On a glass-lifting head, a fork swivels round an upright pin and carries the pane in front. This is the fork's upper plate.

Datum: the swivel axis, y forward, x right, z from the swivel block's middle (mm).
- Pin: 25 in diameter. The block's bush flange tops out at z 51.5; allow 0.4 of play.
- Upright disc, 220 in diameter, centred on x 0, z −20: rear face at y 121
- The lock plunger has an M24 × 2 body and enters holes at radius 75. When the head is straight it is at x 0.
- A 12 mm stop pin stands at x 0, y 102 and hangs below the plate.
- An inductive switch, 12 in diameter, faces up at x −58, y −50, z 50, with a range of 4. It must sense steel only when the head is straight.
- Load at the axis: 6.4 kN vertical and 19 kN pull
- Rain. Sixty a year.

Bending sets the thickness. The vertical load acts at the swivel axis, while the plate is held at the disc, 121 mm away. I laser cut it from 16 mm S355 and weld its front edge to the disc.

The plate is 96 mm wide at the disc and tapers to a 28 mm radius round the 25 mm bore. Through the plunger's hole, 57 mm of width remains: 6.4 × 75 = 480 N m over 2,430 mm³ is 197 MPa, and the pull adds 21. Yield is 355. The same 16 mm gives the M24 × 2 thread eight pitches.

A 12 mm hole at y 102 takes the stop pin as a press fit. A tapered finger runs back to the switch and ends in a 6 mm radius, as large as the switch's face. It passes 1.9 mm above the switch and moves off it as the fork turns.

The bore and the stop pin's hole are reamed and the thread cut after welding; then it is zinc plated.

The model, in build123d:

```python
"""Upper fork plate. Its underside is z = 0 here, which lies 51.9 above the swivel block's middle."""

import cmath
import math
from build123d import *

JOINT_BUSH = (25, 28, 20, 35, 1.5)
JOINT_D = JOINT_BUSH[0]
SWIVEL_Y = 125
SECTOR_STOP_R = 102
SECTOR_STOP_D = 12
SECTOR_LOCK_R = 75
SWIVEL_PLUNGER = (24, 2, 16, 26, 26)
FORK_T = 16
FORK_NOSE_R = 28
SWITCH_AT = (-58, -50)
SWITCH_D = 12
BACK_Y = 246


def belt(*wheels):
    """The face inside a belt that runs anticlockwise round circles (x, y, radius); a negative radius is a hollow."""
    runs, edges = [], []
    for (x0, y0, r0), (x1, y1, r1) in zip(wheels, wheels[1:] + wheels[:1]):
        span = complex(x1 - x0, y1 - y0)
        angle = cmath.phase(span) + math.asin((r0 - r1) / abs(span))
        out = Vector(math.sin(angle), -math.cos(angle))
        runs.append((Vector(x0, y0) + out * r0, Vector(x1, y1) + out * r1))
    for (start, end), (following, _) in zip(runs, runs[1:] + runs[:1]):
        edges.append(Edge.make_line(start, end))
        if (following - end).length > 1e-6:
            edges.append(Edge.make_tangent_arc(end, end - start, following))
    return Face(Wire(edges))


def holes(diameter, *points):
    with Locations(*points):
        Circle(diameter / 2, mode=Mode.SUBTRACT)


locking = True

with BuildPart() as plate:
    with BuildSketch():
        add(belt((48, BACK_Y - SWIVEL_Y, 0), (-48, BACK_Y - SWIVEL_Y, 0), (0, 0, FORK_NOSE_R)))
        if locking:
            add(belt((0, 0, 18), (*SWITCH_AT, SWITCH_D / 2)))  # covers the swivel switch while the head is straight
            holes(SWIVEL_PLUNGER[0], (0, SECTOR_LOCK_R))
            holes(SECTOR_STOP_D, (0, SECTOR_STOP_R))
        holes(JOINT_D, (0, 0))
    extrude(amount=FORK_T)

result = plate.part
```
